Two wheels with soft treads throw the balls in a table tennis launcher. This part carries a tread and sits on a brass hub on the motor's shaft. Distances run from the wheel's middle, positive toward the motor.

- Hub: round seat, 6.4 mm, from -10 to 1.5; then a hexagon, 8 mm across flats. A 9 mm washer and an M3 screw clamp at the seat's free end.
- Tread: bonded on, 16 mm wide, on a 30 mm diameter.
- Two fixed screw heads, 5 mm across, stand 8 mm off the axis and reach in to 6.9. A fixed wall lies at 9.
- 7,000 rpm; 13 mN m; each ball presses with up to about 15 N at the middle.
- It must run true and slip off the hub for service.
- 20,000 a year.

The loads are small; true running at 7,000 rpm matters more. I mould it in nylon, which is tough and light, with the bore cored small. The bore is then opened to 6.5 mm in a jig, so that it runs true to the rim.

A rim about 2 mm thick carries the tread over its 16 mm. A web 2.4 mm thick joins it to the hub at the middle, in line with the ball's push, so the rim is not tipped. The hollow on the motor side lets the fixed screw heads stand inside the wheel: the hub ends at 4.5, 2.4 mm short of them.

Torque passes through a hexagon recess 8.2 mm across flats and 3 mm deep, whose floor rests on the brass shoulder. At the other end the core stands 0.2 mm beyond the seat, so the washer clamps the core and not the brass.

The part in FreeCAD (millimetres):

```python
"""Wheel core."""

import math
import FreeCAD as App
import Part
from FreeCAD import Vector

WHEEL_WIDE = 16
CORE_R = 15
HUB_FLATS = 8
HUB_SEAT_D = 6.4
HUB_SHOULDER = 1.5
HUB_END = -10
HUB_PLAY = 0.1
CORE_ENDS = (HUB_END - 0.2, 4.5)


def polar(radius, angle, z=0):
    return Vector(radius * math.cos(math.radians(angle)), radius * math.sin(math.radians(angle)), z)


def outline(*points):
    """A closed face of lines."""
    return Part.Face(Part.makePolygon([*points, points[0]]))


def turned(*points):
    """A body of revolution from (radius, height) points, about z."""
    face = outline(*[Vector(r, 0, z) for r, z in points])
    return face.revolve(Vector(0, 0, 0), Vector(0, 0, 1), 360)


def hexagon(flats, z):
    return outline(*[polar(flats / math.sqrt(3), 60 * k, z) for k in range(6)])


half, bore, (low, high) = WHEEL_WIDE / 2, (HUB_SEAT_D + HUB_PLAY) / 2, CORE_ENDS
core = turned((bore, low), (5.4, low), (5.6, -1.2), (CORE_R - 2.3, -1.2), (CORE_R - 2.1, -half), (CORE_R - 0.1, -half), (CORE_R, 0), (CORE_R - 0.1, half),
              (CORE_R - 2.1, half), (CORE_R - 2.3, 1.2), (6.4, 1.2), (6.3, high), (bore, high))
core = core.cut(hexagon(HUB_FLATS + 2 * HUB_PLAY, HUB_SHOULDER).extrude(Vector(0, 0, high - HUB_SHOULDER)))

result = core
Part.show(result)
```
